A moving plate drives 24 screws through polymer nuts, and this part stops the nuts from lifting out of it. The nuts stand in a 4 x 6 grid at 18 mm pitch, centred on the origin, six along y. Their flanges are 15 mm square and lie flush in the plate's top, z = 0; a turning 10 mm screw passes through each. At worst every nut pushes up with 240 N, all at once. M4 threads may be placed in the plate wherever there is space between the nuts. At the top of the stroke, 13 mm bush flanges over every screw come down to z = 4.5, and the plate above to z = 6. There is room to x = ±46 and y = ±67. Forty machines are built a year, and nuts must be replaceable from above.

With 24 nuts pushing at once the total is 5.8 kN, while only 4.5 mm of height is free. One common sheet uses that height best: 3 mm of 304, laser-cut to 76 x 112 mm, which leaves 1.5 mm under the bushes.

Each nut gets an 11 mm hole. It clears the 10 mm screw and still covers 2 mm of the flange at the middle of each side. The spare points of the grid lie between four nuts, so I put six M4 screws there, at x = ±18 and y = 0 and ±36. Every nut then has a screw 12.7 mm away, and each screw takes about 1 kN. The screws must have button heads: these are 2.2 mm high and end at z = 5.2, between the bush flanges and 0.8 mm under the plate above. A cap head, 4 mm high, would strike that plate.

The sheet bends most along a row of screws: two nuts of 240 N at 9 mm, over a net 31.5 mm of width, give about 91 MPa. Yield is about 205 MPa. Taking out six screws frees all the nuts.

The model, in FreeCAD:

```python
"""Nut keeper. Holds the spindle nuts down in their pockets, with a screw between each four."""

import FreeCAD as App
import Part
from FreeCAD import Vector

CLEAR = {3: 3.4, 4: 4.5, 5: 5.5, 6: 6.6, 8: 9}
VIAL_PITCH = 18
SPINDLES = [(VIAL_PITCH * (i - 1.5), VIAL_PITCH * (j - 2.5)) for j in range(6) for i in range(4)]
KEEPER_T = 3
KEEPER_SCREWS = [(u * VIAL_PITCH, v * VIAL_PITCH) for u in (-1, 1) for v in (-2, 0, 2)]


def drill(shape, points, d, depth):
    return shape.cut([Part.makeCylinder(d / 2, depth, Vector(x, y, 0)) for x, y in points])


u, v = (a + VIAL_PITCH / 2 + 2 for a in SPINDLES[-1])
p = Part.makeBox(2 * u, 2 * v, KEEPER_T, Vector(-u, -v, 0))
p = p.makeFillet(5, [e for e in p.Edges if e.BoundBox.ZLength > KEEPER_T / 2])
p = drill(p, SPINDLES, 11, KEEPER_T)
p = drill(p, KEEPER_SCREWS, CLEAR[4], KEEPER_T)

result = p
Part.show(result)
```
